We need the spindle of an optical encoder that can be fitted to a motor shaft, and taken off again, without pressing on any bearing. Its depth zero is the encoder's front face.

The shaft ends in a 1:10 taper, 8.97 mm across at zero and narrowing rearward to its end at 11.7 mm, with an M4 thread in it. Two bearings with 15 mm bores sit on the spindle from 1.5 to 13 mm and are bonded. A glass disc with a 12 mm bore has its front face at 15 mm and is 1 mm thick; it must be adjustable sideways before its adhesive sets, since its tracks aren't centred on its bore. A ring magnet, also with a 12 mm bore, lies behind it. Magnetic switches sit close by, and the shaft carries stray flux from a brake.

It turns at up to 3000 rpm with hardly any torque. Plan for 20,000 a year.

Stray flux rules out ordinary steel, so I use stainless 303, which is practically non-magnetic and turns well. Taper and bearing seat are cut in one clamping, because any error between them makes the whole encoder wobble as the shaft turns.

The taper is bored to meet the shaft 0.1 mm early. An M4 screw draws the hub over that last bit, which makes the fit 0.01 mm tight. At 3 Nm the screw pulls with roughly 3 / (0.2 x 0.004) = 3.8 kN, and the force closes between hub and shaft, past the bearings. A gap of 1.3 mm behind the shaft's end ensures that the taper seats first. The screw passes freely through an M5 thread in the web, which takes a jack screw for removal.

Outside, the bearing seat is 14.98 mm for bonding. A 20 mm shoulder carries the disc, and its seat is 11.9 mm, so the disc can be nudged until its tracks run true.

CAD program (CadQuery, mm):

```python
"""Encoder hub."""

import math
import cadquery as cq

HOUSING_END = 93
NECK_END = 48
SMALL_BEARING = (15, 24, 5, 17.9)
GLUE_PLAY = 0.02
TAPER_AT = 137
TAPER_END = 153
TAPER_D = 9.4
TAPER = 0.1
LEAF_T = 0.3
CHAMBER_AT = 13
DISC_BORE = 12
DISC_AT = 15
DISC_PLAY = 0.1
ENCODER_HUB_FROM = -1
ENCODER_HUB_TO = 17
DRAW_ON = 0.1
JACK_THREAD = 5
LEAF_AT = HOUSING_END + NECK_END
ENCODER_AT = LEAF_AT + LEAF_T


def taper(length, angle):
    return length * math.tan(math.radians(angle))


def taper_r(depth):
    """Radius of the encoder's 1:10 taper."""
    return (TAPER_D - TAPER * (depth - TAPER_AT)) / 2


HUB_R, HUB_WEB, HUB_DRILL = (SMALL_BEARING[0] - GLUE_PLAY) / 2, TAPER_END - ENCODER_AT + 1.3, 7.2
HUB_OUTSIDE = [(HUB_R - 0.4, ENCODER_HUB_FROM), (HUB_R, ENCODER_HUB_FROM + 0.8), (HUB_R, CHAMBER_AT), (HUB_R + 1.2, CHAMBER_AT), (HUB_R + 1.2, CHAMBER_AT + 0.5), (HUB_R + 2.5, CHAMBER_AT + 0.5)]
DISC_SEAT_R = (DISC_BORE - DISC_PLAY) / 2  # the play lets the disc be centred by its tracks, not by its bore
HUB_DISC_SEAT = [(DISC_SEAT_R - 0.3, ENCODER_HUB_TO), (DISC_SEAT_R, ENCODER_HUB_TO - 0.3), (DISC_SEAT_R, DISC_AT), (HUB_R + 2.5, DISC_AT)]
HUB_TAPER = [(taper_r(ENCODER_AT + z + DRAW_ON) + flare, z) for z, flare in ((ENCODER_HUB_FROM, 0.3), (ENCODER_HUB_FROM + 0.3, 0), (HUB_WEB, 0))]

hub = (
    cq.Workplane("XZ")
    .polyline([*HUB_OUTSIDE, *HUB_DISC_SEAT[::-1], (0, ENCODER_HUB_TO), (0, HUB_WEB + taper(HUB_DRILL / 2, 20)), (HUB_DRILL / 2, HUB_WEB), *HUB_TAPER[::-1]])
    .close()
    .revolve(360, (0, 0, 0), (0, 1, 0))
    .faces(">Z")
    .workplane(origin=(0, 0, 0))
    .hole(JACK_THREAD)  # the centre screw passes; a jack screw forces the hub off its taper
)

result = hub
```
